The flow of our fire nozzle is set by a body in the middle of its mouth. Design that body. It has to pass 40 L/s with 5.5 bar behind it and throw a fog 120 degrees wide.

Datum: the shoulder of the stem that carries it, with distances forward. The stem is stainless steel, 14 mm thick, and continues as an M10 thread from 2.5 mm, where a relief ends, up to 13 mm. The barrel round it has a 50 mm bore that ends at 0.7 mm. From there its lip opens to 52.4 mm across at 2.8 mm, and to 59.8 mm at 5 mm. For a straight jet, a sleeve with a 64 mm bore stands round the mouth; the passage inside it must stay wider than the gap at the lip.

Water can push the body forward with at most 1.4 kN. It is dirty and sometimes salty. 60 a year.

At 5.5 bar water leaves at 33 m/s. With a discharge coefficient of 0.92, 40 L/s needs about 1,310 mm2.

The body's rear is a cone that lies 60 degrees off the axis, which gives the 120 degree fog. It starts 2.3 mm ahead of the shoulder, at 16 mm across. That places it 8.7 mm from the barrel's lip and leaves 1,314 mm2. Moving the cone along the axis is the way to correct the flow after a water test.

The rim is 46.4 mm across. Inside the 64 mm sleeve that leaves 1,526 mm2 and a ring 8.8 mm wide, so by area and by width the gap at the lip stays the narrowest place in jet and fog. A 47 mm rim would do by area, but its ring would be only 8.5 mm wide, narrower than the 8.7 mm at the lip, and that would limit the grit that can pass in a jet.

Everything but two spanner flats is round, so I turn it from 6061-T6 bar and mill the flats. Bare, it would corrode against the stainless stem in salty water, so it is hard-anodised, 50 µm thick, with the thread masked. The coat adds about 0.025 mm to each face, too little to matter to the gaps.

The M10 thread is blind, so no water runs through it, but its open end faces the pressure. Sealing thread locker must keep water off the stem's end and the body from unscrewing. The thread engages over about 10 mm, ample for 1.4 kN.

The front ends in a boss 24 mm across. Round all over, the body couldn't be tightened properly against the shoulder, so the boss has two flats, 19 mm across, that reach 4 mm back from the front face. Cut into a plain taper from rim to front face, they would leave a ridge about 42 mm long at its foot, too long for a spanner's mouth to seat on.

The part in CadQuery (millimetres):

```python
"""Baffle. z runs forward along the jet, and the stem's shoulder, the brief's datum, lies at z = BAFFLE_Z = 235."""

import cadquery as cq

BAFFLE_Z = 235
BAFFLE_R = 23.2
BAFFLE_LIFT = 2.3
SIDES = (-1, 1)

# M10 thread
d, depth, pitch = 10, 14, 1.5
core, deep = d - pitch, depth + 2 * pitch  # Diameter and depth of the drill ahead of a tap.

# hard-anodised, 50 µm thick, with the thread masked
baffle = (
    cq.Workplane("XZ", origin=(0, 0, BAFFLE_Z))
    .polyline([(0, 0), (7.5, 0), (8, BAFFLE_LIFT), (BAFFLE_R, BAFFLE_LIFT + 8.83), (BAFFLE_R, 17), (12, 18), (12, 22), (0, 22)])
    .close()
    .revolve(360, (0, 0), (0, 1))
)

# spanner flats, 19 across
flats = (
    cq.Workplane("XY", origin=(0, 0, BAFFLE_Z + 20))
    .pushPoints([(0, s * 11.5) for s in SIDES])
    .box(24, 4, 4)
)

hole = (
    cq.Workplane("XZ", origin=(0, 0, BAFFLE_Z))
    .polyline([(0, 0), (d / 2, 0), (d / 2, depth), (core / 2, depth), (core / 2, deep), (0, deep + 0.3 * core)])
    .close()
    .revolve(360, (0, 0), (0, 1))
)

result = baffle.cut(flats).cut(hole)
```
